Design the rear end of a servo motor's frame, 10,000 a year, which carries bearing, encoder and connectors. From its front face it meets an 80 mm bore, to be sealed, and M4 threads on a 94 mm circle at 30, 150, 240 and 300 degrees; a 12 x 32 x 10 bearing, its front 7 mm forward, with a 1.8 mm spring washer behind; a 50 mm encoder on two M3 screws 29.7 mm above and below the axis, 11 mm rearward; an earth screw; two 28 mm connector bases 44.7 mm above the axis, 20 mm either side and 17 mm rearward, each with a 19.8 mm spigot and M3 screws on a 22.6 mm square; and, 35.5 mm rearward, a lid with a 71.96 mm spigot and 2.9 mm tapping screws at (±28.5, 32.5) and (±37.8, −20.6). The bearing brings 301 N radially and about 100 N rearward, and five winding leads must pass to the connectors.

Blind M3 threads under the connectors need about 10 mm of metal between the pad and the encoder's room, next to walls of 3 to 4 mm. I cast A356 in a gravity die, where risers can feed such thick places, and leave 1.1 mm for machining.

A 39 mm hub leaves 3.5 mm round the bearing. Five 4 mm webs tie it to the spigot, and a 3 mm wall behind them closes the front. Two curved windows in that wall, 7.5 mm wide, let the leads through between webs. The bearing bore ends 4.8 mm behind the front face: 3 mm for the bearing and 1.8 mm for the washer.

The encoder's room is nearly 70 mm wide, so wires can pass round the 50 mm body. From it, 17.5 mm holes rise through the milled pad. Three spot-faced bosses carry the encoder and the earth screw. Two shallow notches at the rear face let a blade lift the lid off its seal.

CAD program (build123d, mm):

```python
"""Rear housing: z = 0 is its front face, z points forward and y up to the connectors.

HOUSING_END, REAR_BEARING_AT, BOSS_AT and SWIVEL_AT count from the motor's mounting face, 85 mm in front of that face.
"""

import math
from functools import cache
from build123d import *

LEAD_IN, PLATE_TAPER = 0.5, 0.996
EDGE_BREAK = 0.4  # round the cut faces, where a hand meets them
CLEAR_M4 = 4.5
TIE_CIRCLE = 94  # the screws that hold this part to the stator housing in front of it
REAR_TIES = (30, 150, 240, 300)
SPIGOT_LENGTH, SPIGOT_PLAY = 6, 0.04  # on the diameter; the tolerances of spigot and bore make it 0.01 to 0.07
GROOVE_WIDE = 2.1
GROOVE_DEEP = 1.15
GROOVE_FROM = 2
SQUARE = 89.4
HOUSING_END = -85
FLAT, RIB_HALF, HOLLOW_R = 44.3, 27.7, 9.5  # half across the flats, half a rib, the hollows that clear the motor's mounting bolts
STATOR_BORE = 80
REAR_L, PLATE_T = 35.5, 3
REAR_STOCK, CAST_R = 1.1, 1.6  # stock and inside radius for a gravity die, which suits the heavy walls round its bore
PAD_TOP, PAD_HALF, PAD_DRAFT = 44.7, 36, 1.2  # the pad is cast with draft, under the gate, and milled flat
REAR_PLATE = [(PAD_HALF, PAD_TOP), (PAD_HALF, RIB_HALF, 2), (FLAT, RIB_HALF, 1), (FLAT, 19), (43.5, 15), (FLAT, 11.5), (FLAT, -12), (43.5, -16),
              (43.5, -RIB_HALF, 2), (RIB_HALF, -RIB_HALF, HOLLOW_R), (RIB_HALF, -FLAT, 2)]
REAR_WIDE = [(PAD_HALF, PAD_TOP), (PAD_HALF, 22.5), (37.6, 19.4), (43.5, 19.4, 2.5), (43.5, 15), (FLAT, 11.5), (FLAT, -12), (43.5, -16),
             (43.5, -RIB_HALF, 2), (33, -RIB_HALF, 4), (19.5, -37.3, 3), (18.5, -FLAT, 2)]  # behind the plate
REAR_NARROW = [(34.6, PAD_TOP), (34.6, 21), (36.1, 16.8), (42.3, 16.8, 2.5), (42.3, 13.7), (42.4, 13.2), (42.4, -13.7), (42.3, -14.2),
               (42.3, -25.4, 2), (32, -26, 4), (18.3, -36, 3), (17.3, -42.7, 2)]  # at the cover
CHAMBER_D, CHAMBER_FLOOR_D, COVER_BORE = 69.8, 67.8, 72  # the encoder's room
REAR_BEARING = (12, 32, 10)
REAR_BEARING_AT, REAR_HUB_D, REAR_SHOULDER_D, REAR_SPIGOT_BORE = -78, 39, 25, 72
WAVE_HIGH = 1.8
REAR_WEBS, REAR_WEB_T = (0, 90, 180, 240, 300), 4
WINDOWS, WINDOW_R, WINDOW_WIDE, WINDOW_ARC = (58, 122), 28, 7.5, 26  # for the leads
BOSS_R, BOSS_D, BOSS_AT, MOUNT_BOSSES, EARTH_BOSS = 29.7, 8, -96, (90, 270), 200
BOSS_THREAD = 7.3
BOSS_DRILLED = 8.5
COVER_SCREWS = [(side * x, y) for x, y in ((28.5, 32.5), (37.8, -20.6)) for side in (1, -1)]
COVER_PILOT = 2.6
COVER_DRILLED = 9
PRY_AT, PRY_DEEP = 41.5, 1  # two spot faces under the cover's edge, for a blade to lift it off its O-ring
SWIVEL_AT = -102
SWIVEL_Y = 20
BASE_HOLES = 22.6
PAD_HOLE, PAD_RECESS, PAD_WAY, PAD_WAY_DEEP = 20, 2.5, 17.5, 25
BASE_THREAD = 6.5
BASE_DRILLED = 7.5


def polar(radius, angle):
    return radius * math.cos(math.radians(angle)), radius * math.sin(math.radians(angle))


BASE_CORNERS = [(x * BASE_HOLES / 2, y * BASE_HOLES / 2) for x in (1, -1) for y in (1, -1)]
UP = (Align.CENTER, Align.CENTER, Align.MIN)
DOWN = (Align.CENTER, Align.CENTER, Align.MAX)


def outline(corners, plane=Plane.XY):
    """A polygon through corners (x, y) or (x, y, radius)."""
    with BuildSketch(plane) as sketch:
        Polygon(*[corner[:2] for corner in corners], align=None)
        for x, y, radius in (corner for corner in corners if len(corner) == 3):
            fillet(sketch.vertices().sort_by_distance((x, y, 0))[0], radius)
    return sketch.sketch


def section(corners):
    """Half a section (radius, z), to be revolved about Z."""
    return outline(corners, Plane.XZ)


def level(z):
    return Plane.XY.offset(z)


def left_and_right(half):
    return [*half, *[(-x, *rest) for x, *rest in reversed(half)]][::-1]


def drafted_plate(corners, parting, face):
    """Both outlines of a cast plate, which narrows from the parting to its other face."""
    return [outline(corners, level(parting)), outline([(PLATE_TAPER * x, PLATE_TAPER * y, *radius) for x, y, *radius in corners], level(face))]


def spigot(diameter, face, way):
    """The turned outside of a spigot with its O-ring groove, from the face that it stands on to its lead-in."""
    r = (diameter - SPIGOT_PLAY) / 2
    steps = [(r, 0), (r, GROOVE_FROM), (r - GROOVE_DEEP, GROOVE_FROM), (r - GROOVE_DEEP, GROOVE_FROM + GROOVE_WIDE), (r, GROOVE_FROM + GROOVE_WIDE),
             (r, SPIGOT_LENGTH - LEAD_IN), (r - LEAD_IN, SPIGOT_LENGTH)]
    return [(radius, face + way * z) for radius, z in steps]


def cast_spigot(radius, face, end, root):
    """A spigot as cast, with its draft and a rounded root."""
    foot = radius + 0.3 + root
    return section([(0, face - 0.5), (foot, face - 0.5), (foot, face), (radius + 0.3, face, root), (radius, end), (0, end)])


def spigot_cut(diameter, face, way, inside, outside):
    """All that the lathe takes off round a spigot: the face, the spigot and its end."""
    end = face + way * SPIGOT_LENGTH
    return section([(outside, face), *spigot(diameter, face, way), (inside, end), (inside, end + way * 2), (outside, end + way * 2)])


def drilled(diameter, depth, thread=None, thread_depth=0):
    """A blind hole down from z = 0, with the drill's point, and its thread at the major diameter."""
    r = diameter / 2
    top = [(thread / 2, 0), (thread / 2, -thread_depth), (r, -thread_depth)] if thread else [(r, 0)]
    with BuildPart() as hole:
        revolve(section([(0, 0), *top, (r, -depth), (0, -depth - r / math.tan(math.radians(70)))]), Axis.Z)
    return hole.part


def cut_face(solid, plane):
    """The widest face that lies in this plane."""
    faces = [face for face in solid.faces().filter_by(plane) if abs(plane.to_local_coords(face.center()).Z) < 0.001]
    return max(faces, key=lambda face: face.bounding_box().diagonal)


def rim(solid, plane):
    return cut_face(solid, plane).outer_wire()


def ties(angles, z=0):
    return [(*polar(TIE_CIRCLE / 2, angle), z) for angle in angles]


REAR_HUB_TOP = SPIGOT_LENGTH + REAR_STOCK
REAR_SEAT_END = REAR_BEARING_AT - HOUSING_END - REAR_BEARING[2] - WAVE_HIGH
REAR_HUB_END = REAR_SEAT_END - 3
BOSS_TOP = BOSS_AT - HOUSING_END
BOSSES = [polar(BOSS_R, angle) for angle in (*MOUNT_BOSSES, EARTH_BOSS)]
PRY_NOTCHES = [(0, side * PRY_AT) for side in (1, -1)]
SWIVELS = [(side * SWIVEL_Y, SWIVEL_AT - HOUSING_END) for side in (-1, 1)]  # x and z on the pad
COVER_FACE = Plane((0, 0, -REAR_L), x_dir=(1, 0, 0), z_dir=(0, 0, -1))
PAD_FACE = Plane((0, PAD_TOP, SWIVELS[0][1]), x_dir=(1, 0, 0), z_dir=(0, 1, 0))


@cache
def rear_chamber():
    """The encoder's room as cast, round the back of the hub and three bosses."""
    with BuildPart() as chamber:
        revolve(section([(0, -REAR_L - REAR_STOCK), (CHAMBER_D / 2, -REAR_L - REAR_STOCK), (CHAMBER_FLOOR_D / 2, -PLATE_T, CAST_R), (REAR_HUB_D / 2, -PLATE_T, CAST_R),
                         (REAR_HUB_D / 2 - 0.5, REAR_HUB_END, 1), (0, REAR_HUB_END)]), Axis.Z)
        with BuildSketch(level(-PLATE_T)):
            for angle in (*MOUNT_BOSSES, EARTH_BOSS):
                with Locations(polar(BOSS_R + BOSS_D / 2, angle)):
                    SlotCenterToCenter(BOSS_D, BOSS_D + 1, rotation=angle)
        extrude(amount=BOSS_TOP - REAR_STOCK + PLATE_T, taper=3.5, mode=Mode.SUBTRACT)
    return chamber.part


@cache
def rear_bore_core():
    r, shoulder = REAR_BEARING[1] / 2 - REAR_STOCK, REAR_SHOULDER_D / 2
    with BuildPart() as core:
        revolve(section([(0, REAR_HUB_TOP), (r, REAR_HUB_TOP), (r - 0.5, REAR_SEAT_END + REAR_STOCK, CAST_R), (shoulder, REAR_SEAT_END + REAR_STOCK),
                         (shoulder - 0.3, REAR_HUB_END), (0, REAR_HUB_END)]), Axis.Z)
    return core.part


def window(angle, grow=0, z=0):
    with BuildSketch(level(z)) as plan:
        SlotArc(Edge.make_circle(WINDOW_R, start_angle=angle - WINDOW_ARC / 2, end_angle=angle + WINDOW_ARC / 2), WINDOW_WIDE + 2 * grow)
    return plan.sketch


def rear_pockets():
    """The hollows between spigot, hub and webs."""
    with BuildPart() as pockets:
        with BuildSketch(level(REAR_HUB_TOP)) as plan:
            Circle(REAR_SPIGOT_BORE / 2)
            Circle(REAR_HUB_D / 2, mode=Mode.SUBTRACT)
            for angle in REAR_WEBS:
                Rectangle(REAR_SPIGOT_BORE, REAR_WEB_T, angle, align=(Align.MIN, Align.CENTER), mode=Mode.SUBTRACT)
            fillet(plan.vertices(), 2 * CAST_R)
        extrude(amount=-REAR_HUB_TOP, taper=3)
        fillet(pockets.edges().group_by(Axis.Z)[0], CAST_R)
    return pockets.part


@cache
def rear_casting():
    def with_stock(half, draft):
        return left_and_right([(half[0][0], PAD_TOP + REAR_STOCK + draft), *half[1:]])

    with BuildPart() as casting:
        loft([outline(with_stock(REAR_WIDE, PAD_DRAFT), level(-PLATE_T)), outline(with_stock(REAR_NARROW, 0), level(-REAR_L - REAR_STOCK))], ruled=True)
        loft(drafted_plate(with_stock(REAR_PLATE, PAD_DRAFT), -PLATE_T, REAR_STOCK), ruled=True)
        revolve(cast_spigot(STATOR_BORE / 2 + REAR_STOCK, REAR_STOCK, REAR_HUB_TOP, CAST_R), Axis.Z)  # with the hub
        for room in (rear_pockets(), rear_chamber(), rear_bore_core()):
            add(room, mode=Mode.SUBTRACT)
        for angle in WINDOWS:
            extrude(window(angle), amount=-PLATE_T, taper=5, mode=Mode.SUBTRACT)
    return casting.part


@cache
def rear_faced():
    r, cover = REAR_BEARING[1] / 2, COVER_BORE / 2
    with BuildPart() as housing:
        add(rear_casting())
        revolve(spigot_cut(STATOR_BORE, 0, 1, REAR_SPIGOT_BORE / 2 - 1, SQUARE), Axis.Z, mode=Mode.SUBTRACT)
        revolve(section([(0, REAR_HUB_TOP), (r + LEAD_IN, REAR_HUB_TOP), (r, REAR_HUB_TOP - LEAD_IN), (r, REAR_SEAT_END), (0, REAR_SEAT_END)]), Axis.Z, mode=Mode.SUBTRACT)
        revolve(section([(0, -REAR_L - 2), (SQUARE, -REAR_L - 2), (SQUARE, -REAR_L), (cover + LEAD_IN, -REAR_L), (cover, 1 - REAR_L),
                         (cover, SPIGOT_LENGTH + 0.5 - REAR_L), (0, SPIGOT_LENGTH + 0.5 - REAR_L)]), Axis.Z, mode=Mode.SUBTRACT)
        split(bisect_by=PAD_FACE, keep=Keep.BOTTOM)
    return housing.part


with BuildPart() as housing:
    add(rear_faced())
    rims = [edge for plane in (Plane.XY, COVER_FACE, PAD_FACE) for edge in rim(housing.part, plane).edges()]
    chamfer([edge for edge in housing.edges() if edge in rims], EDGE_BREAK)
    with Locations([(x, y, BOSS_TOP) for x, y in BOSSES]):
        Cylinder(BOSS_D / 2, 2, align=DOWN, mode=Mode.SUBTRACT)  # spot faces
        add(drilled(2.5, BOSS_DRILLED, 3, BOSS_THREAD), rotation=(180, 0, 0), mode=Mode.SUBTRACT)
    with Locations([(x, y, -REAR_L) for x, y in COVER_SCREWS]):
        add(drilled(COVER_PILOT, COVER_DRILLED), rotation=(180, 0, 0), mode=Mode.SUBTRACT)
    with Locations([(x, y, -REAR_L) for x, y in PRY_NOTCHES]):
        Cylinder(BOSS_D / 2, PRY_DEEP, align=UP, mode=Mode.SUBTRACT)
    with Locations(ties(REAR_TIES)):
        Cylinder(CLEAR_M4 / 2, PLATE_T, align=DOWN, mode=Mode.SUBTRACT)
    for x, z in SWIVELS:
        with Locations(Location((x, PAD_TOP, z), (-90, 0, 0))):
            Cylinder(PAD_HOLE / 2, PAD_RECESS, align=DOWN, mode=Mode.SUBTRACT)
            add(drilled(PAD_WAY, PAD_WAY_DEEP), mode=Mode.SUBTRACT)  # the leads' way into the chamber
            with Locations(BASE_CORNERS):
                add(drilled(2.5, BASE_DRILLED, 3, BASE_THREAD), mode=Mode.SUBTRACT)

result = housing.part
```
